Along the foot of a wheeled cabinet there's a gap to close. The side panel's lower edge hangs 27 mm above the deck, and shoes and mops get in. Your part stands on the deck, behind the panel, between two posts whose facing sides are 539 mm apart. Its outer face must lie in the plane of the panel's back.

The panel has rows of air slots every 12 mm, the lowest centred 64 mm above the deck. Losing a few rows is acceptable. Allow for a 300 N kick at the top edge. There are two per cabinet, so 200 a year.

A plain strip of S235 does this: laser-cut, 537 mm long, and welded to the deck along its foot. It has no bends and no holes, so the same strip serves either side. At the full 539 mm it would have no play between the posts, and welded posts can stand a millimetre or so out of place. So it is 2 mm shorter, which leaves 1 mm at each end.

It is 94 mm high, which closes the 27 mm gap and laps 67 mm behind the panel. The price is three rows of slots, at 64, 76 and 88 mm; the row at 100 stays open.

At 3 mm thick, a 300 N kick at the top edge gives 300 x 94 = 28,200 N mm at the weld. A kick lands on one spot and spreads at about 45 degrees on its way down, so some 2 x 94 = 188 mm of the foot carries it. The section modulus there is 188 x 9 / 6 = 282 mm3, so 100 MPa. A kick at one end bears on only half that length, which makes 200 MPa, still under the 235 MPa at which S235 yields.

CAD program (CadQuery, mm):

```python
"""Side plinth. z = 0 lies at its half height, 47 mm above the deck; y counts from the cabinet's middle, and the outer face looks toward -y."""

import cadquery as cq

DECK_Z = 130
SKIN = 1.5
STEP_X = 1323
BACK = 1925
REAR_HALF = 230
POST = 30
MID_POST_X = STEP_X + POST / 2
REAR_POST_X = BACK - 2 * SKIN - POST / 2
PLINTH_T, STUD_Z = 3, 177
PLINTH_H = 2 * (STUD_Z - DECK_Z)
END_PLAY = 1  # at each end, since welded posts can stand out of place

x0 = MID_POST_X + POST / 2 + END_PLAY
x1 = REAR_POST_X - POST / 2 - END_PLAY
y = SKIN - REAR_HALF

result = (
    cq.Workplane("XY", origin=(x0, y, 0))
    .box(x1 - x0, PLINTH_T, PLINTH_H, centered=(False, False, True))
)
```
